Behind the column of a medical cart, the base needs a cover that stays in place with the mains cord while the larger front cover is taken off forward. Measure back from the column's axis and up from the frame's rim. The rim's rear edge is 158 mm back. The column is 112 mm wide, with its flat rear 47 mm back. The seam with the front cover runs 66 mm to each side of the middle until 116 mm back, then turns outward to the rim. Both covers share one outer surface, 191 mm high at the column. From 68 mm up its sides are scooped in, to 58 mm from the middle at the top, and lined with 1.8 mm insets; these are fixed to the front cover, reach back over this one and come off with the front cover. Two frame posts, 140 mm back and 48 mm to each side, end 14 mm up and pass 4.2 mm thread-forming screws from below. The 7 mm cord leaves 110 mm to the cart's left, 12 mm up, in a bushing for a 12 mm hole. A fan-cooled power unit inside needs 700 mm² of outlet, by which the lead-acid battery's charging gas leaves too, and drips from above must not enter. We need 1,000 a year, flame-retardant and wipeable.

A shared curved surface, two screw bosses and air slots in one piece suit an injection moulding. PC-ABS V0 meets the fire need, its resistance to disinfectant is to be tested, and the wall is nominally 3 mm, thinner towards the top of the skirt.

- **Seam:** the edge stands 0.3 mm inside the seam line, and its sides lean slightly, so the front cover slides off without rubbing.
- **Column:** the opening leaves 0.5 mm round it at the top.
- **Air:** nine slots in three rows sit in the upright skirt. They are about 36 mm wide and just under 3 mm high at the inner face, some 850 mm² in all. They widen outward by 4° per side. A slide in the mould forms them, because they lie across its opening direction. In level slots the roofs would fall inward by 4°, and water that runs down the wall could creep in along them. So the slots and their slide's draw tilt 8° down towards the outside: the roofs fall outward by 4° and the sills by 12°, and water drips off the one and drains off the other.
- **Cord hole:** it is drilled after moulding, square to the curved wall, so the bushing seats flat.
- **Bosses:** they grow from the post tops to the skin. Their pilot holes stop 5 mm short of the outer surface, measured straight up; square to the sloping skin, only about 1.4 mm is left at the hole's edge. The screws reach just 13 mm above the posts, so none shows.

The part in CadQuery (millimetres):

```python
"""Rear cover. x runs back from the column's axis, -y to the cart's left, and z up from the floor, which is 158 below the frame's rim. The base cover is the front one."""

import math
import cadquery as cq

WALL, DRAFT, SHELL_GAP = 3, 1.5, 0.2  # of the mouldings
BASE_PLAN = [(-288, 0), (-285, 55), (-270, 103), (-232, 139), (-160, 168), (-80, 185), (0, 190), (62, 184), (114, 160), (143, 113), (155, 55), (158, 0)]
CROWN_PLAN = [(-46, 0), (-44, 18), (-40, 36), (-34, 52), (-21, 64), (-6, 70), (8, 71), (23, 68), (38, 60), (47, 41), (52, 20), (53, 0)]
COVER_ROWS = [(183, 0.015), (205, 0.15), (228, 0.3), (250, 0.44), (274, 0.59), (310, 0.81), (349, 1)]  # height, and how far the plan has turned into the crown's
SEAM_Z = 158
SCOOP_Y, SCOOP_Z, SCOOP_R = 58, 226, 40
COLUMN_W = 112
COLUMN_REAR = 37
COLUMN_BOW = 14
HATCH_POSTS, POST_TOP = [(140, 48), (140, -48)], 172
HATCH_SEAM = [(30, 66), (116, 66), (124, 86), (114, 114), (160, 170), (200, 170)]  # wider than the column, so that the base cover comes off forward
CORD_Y, CORD_Z = -110, 170  # where the mains cord leaves the rear cover
OUTLETS, OUTLET_SIZE = [(y, z) for y in (-42, 0, 42) for z in (164, 170, 176)], (35, 1.6)  # in the rear cover's upright skirt, behind the power unit
INSET_T = 1.8
COLUMN_BACK = 47
UP = (0, 0, 1)


def cone(at, way, d, length, draft):
    """A round post or core pin of diameter d at its start, which widens along its way by the draft angle."""
    end = d / 2 + length * math.tan(math.radians(draft))
    return cq.Workplane(obj=cq.Solid.makeCone(d / 2, end, length, cq.Vector(at), cq.Vector(way)))


def plan(half, z, inset=0.0):
    """A smooth outline at height z through the points of one half and their mirror images, drawn in by inset."""
    ring = [cq.Vector(x, y, z) for x, y in half + [(x, -y) for x, y in half[-2:0:-1]]]
    knots = list(range(len(ring) + 1))
    curve = cq.Edge.makeSpline(ring, periodic=True, parameters=knots)
    inward = [curve.tangentAt(k, mode="parameter").cross(cq.Vector(0, 0, 1)).normalized() for k in knots]
    points = [p + n * inset for p, n in zip(ring, inward)]
    return cq.Wire.assembleEdges([cq.Edge.makeSpline(points, periodic=True, parameters=knots)])


def blend(start, end, share):
    return [(a + (c - a) * share, b + (d - b) * share) for (a, b), (c, d) in zip(start, end)]


def cover_body(wall=0.0):
    """The base cover before its sides are scooped; with wall, the room under it."""
    past = 1 if wall else 0
    rows = [plan(blend(BASE_PLAN, CROWN_PLAN, share), z - wall * 0.87, wall * 0.57) for z, share in COVER_ROWS]
    skirt = cq.Solid.makeLoft([plan(BASE_PLAN, SEAM_Z - past, wall), rows[0]], True)
    return cq.Workplane(obj=skirt).union(cq.Workplane(obj=cq.Solid.makeLoft(rows)))


def scoop(side, deeper=0.0):
    """What is scooped out of one side of the base cover."""
    lean = (COVER_ROWS[-1][0] - SCOOP_Z) * math.tan(math.radians(DRAFT))
    y, z = SCOOP_Y - deeper, SCOOP_Z - deeper
    points = [(side * u, v) for u, v in [(y + lean, z), (250, z), (250, 400), (y - lean * 0.4, 400)]][::side]
    return (
        cq.Workplane("YZ", origin=(-320, 0, 0))
        .polyline(points)
        .close()
        .extrude(640)
        .edges("|X")
        .edges(cq.selectors.NearestToPointSelector((0, side * (y + lean), z)))
        .fillet(SCOOP_R + deeper)
    )


SEAT_PLAY = 0.04  # between a flat flange and a curved wall
GAP_TOP = COVER_ROWS[-1][0] + 1
GAP_DRAFT = math.tan(math.radians(1))


def gap_behind(x, depth):
    """An opening from the crown down, whose back starts at x and leans out by its draft; its sides run out at the seam."""
    half = SCOOP_Y + 16
    return (
        cq.Workplane("XZ", origin=(0, half, 0))
        .polyline([(0, GAP_TOP), (x, GAP_TOP), (x + depth * GAP_DRAFT, GAP_TOP - depth), (0, GAP_TOP - depth)])
        .close()
        .extrude(2 * half)
    )


def column_gap(more=0.5, depth=30):
    """The way of the column through the rear cover: bowed, and flat at the back."""
    half, bow = COLUMN_W / 2 + more, COLUMN_BOW + more / 2
    radius = (half**2 + bow**2) / (2 * bow)
    middle = COLUMN_REAR + COLUMN_BOW + more - radius
    bowed = cone((middle, 0, GAP_TOP), (0, 0, -1), 2 * radius, depth, 1)
    return gap_behind(COLUMN_BACK + more, depth).intersect(bowed)


def hatch_zone(more=0.0):
    """All that lies behind the seam of the rear cover."""
    return (
        cq.Workplane("XY", origin=(0, 0, SEAM_Z - 5))
        .polyline([(x, -y) for x, y in HATCH_SEAM] + HATCH_SEAM[::-1])
        .close()
        .offset2D(more, "intersection")
        .extrude(200, taper=0.7)
    )


SKIN = cover_body()


def way_out(start, way):
    """Where a line from inside the cover meets its outer surface, and the surface's normal there."""
    start, way = cq.Vector(start), cq.Vector(way)
    inside = cq.Edge.makeLine(start, start + way * 400).intersect(SKIN.val())
    end = max(inside.Vertices(), key=lambda v: v.Center().dot(way))
    face = min(SKIN.val().Faces(), key=lambda f: f.distance(end))
    return end.Center(), face.normalAt(end.Center())


OUTLET_ROOT = BASE_PLAN[-1][0] - 12
OUTLET_TILT = 8  # down towards the outside, about the middle row where it passes the wall
OUTLET_HINGE = (OUTLET_ROOT + 10, 0, OUTLETS[1][1]), (OUTLET_ROOT + 10, 1, OUTLETS[1][1])


def outlets():
    """Warm air and charging gas leave here. The slots tilt by more than their taper, so that roofs and sills both fall outward and water on the wall stays out."""
    width, height = OUTLET_SIZE
    wider = 2 * 14 * math.tan(math.radians(4))
    slot = (
        cq.Workplane("YZ", origin=(OUTLET_ROOT, 0, 0))
        .rect(width, height)
        .workplane(offset=14)
        .rect(width + wider, height + wider)
        .loft()
    )
    return [slot.translate((0, y, z)).rotate(*OUTLET_HINGE, OUTLET_TILT) for y, z in OUTLETS]


room = cover_body(WALL)
for side in (1, -1):
    room = room.cut(scoop(side, INSET_T + WALL))

cover = SKIN.cut(room).intersect(hatch_zone(-0.3))
for side in (1, -1):
    cover = cover.cut(scoop(side, INSET_T + 2 * SHELL_GAP))  # the insets come off over it with the base cover

# the column's way, and the window behind the side insets
cover = cover.cut(column_gap()).cut(gap_behind(38.5, 135))
for slot in outlets():
    cover = cover.cut(slot)

# bosses for thread-forming screws, cored to within floor of the surface, measured along the screw
screw, floor = 4.2, 5
for x, y in HATCH_POSTS:
    tip = (x, y, POST_TOP)
    spot, normal = way_out(tip, UP)
    reach = spot.z - POST_TOP
    beyond = cq.Workplane(cq.Plane(origin=spot - normal * 1.5, normal=normal)).rect(80, 80).extrude(40)
    cover = cover.union(cone(tip, UP, 2 * screw, reach + 2 * screw, 0.75).cut(beyond))
    cover = cover.cut(cone(tip, UP, 0.8 * screw + 0.1, reach - floor, -0.3))

# for the cord's bushing
cord_seat, cord_way = way_out((0, CORD_Y, CORD_Z), (1, 0, 0))
cord_bore = cq.Solid.makeCylinder(12 / 2, WALL + 1, cord_seat + cord_way * SEAT_PLAY, cord_way * -1)
cover = cover.cut(cq.Workplane(obj=cord_bore))

result = cover
```
